Along its left side a mower's deck needs a rail that takes knocks and keeps the sliding bumper level. Datum: mid-thickness of the deck's edge, beside the wheel axle; x runs forward.

The deck is 9 mm thick. Two plastic blocks clasp its edge at x 127 and 323. Each is 10 long and 35.4 high, stands 10 out from the edge, and takes a 2.9 mm tapping screw from outside. The bumper's end is a strip 2.5 thick and 33 high, centred on the datum's height, 3.5 to 6 outside the deck's edge. It reaches back to x 341 at rest and 329 when pushed in, and may swing 1.8 degrees: a knock on the mower's far corner turns it about a bush at x 433, 87 inside the deck's edge, and this end comes forward.

The mower brushes past beds and lies in sun and dew. Ten a year.

A channel with its open side to the deck does both jobs, and PVC channel is a stock profile: 40 x 17 mm with a 2 mm wall. It only needs sawing and drilling, and it does not rot.

Inside it is 36 mm high. The 35.4 blocks fit with 0.6 of play, and the bumper's 33 mm strip has 1.5 above and below. The outer wall lies on the blocks, and the flanges reach 5 mm in over and under the deck's edge.

The rail is 345 long, from x 5 to 350, so it holds the bumper's end by 9 mm at rest and by 21 when pushed in. A knock on the far corner sets its length: this end then comes forward by 93 x sin 1.8° = 2.9 mm, and the rail still holds 6. A rail 6 mm shorter would hold 3 at rest, and after such a knock under 0.1, less than a saw cut may miss by. Two 3.4 mm holes, 122 and 318 from the rear end, meet the blocks. Two shallow grooves run along the outer face.

The part in FreeCAD (millimetres):

```python
"""Left rail. Its origin is its rear end, on the outer face at mid-height: 5 ahead of the brief's datum and 12 outside it."""

import FreeCAD as App
import Part
from FreeCAD import Vector

RAIL_REAR = 5
RAIL_FRONT = 350  # 9 past the bumper's end, which a knock on the far corner brings 2.9 forward
RAIL_H = 40
RAIL_W = 17
RAIL_T = 2
RAIL_SCREW_X, RAIL_GROOVE_Z, RAIL_GROOVE_W, RAIL_GROOVE_DEEP = (127, 323), 8, 2, 0.5
WOOD_CLEAR = 3.4


def rail_section():
    """The rail's section as (outward, up), its outer face at 0."""
    h, g = RAIL_H / 2, RAIL_GROOVE_W / 2
    upper = [(0, RAIL_GROOVE_Z - g), (-RAIL_GROOVE_DEEP, RAIL_GROOVE_Z), (0, RAIL_GROOVE_Z + g), (0, h - 1), (-1, h), (-RAIL_W, h), (-RAIL_W, h - RAIL_T), (-RAIL_T, h - RAIL_T)]
    return upper + [(u, -v) for u, v in upper[::-1]]


def rail_bores():
    return [Part.makeCylinder(WOOD_CLEAR / 2, RAIL_T, Vector(x - RAIL_REAR, 0, 0), Vector(0, -1, 0)) for x in RAIL_SCREW_X]


points = [Vector(0, u, v) for u, v in rail_section()]
section = Part.Face(Part.makePolygon(points + points[:1]))
channel = section.extrude(Vector(RAIL_FRONT - RAIL_REAR, 0, 0))
channel = channel.cut(rail_bores())

result = channel
Part.show(result)
```
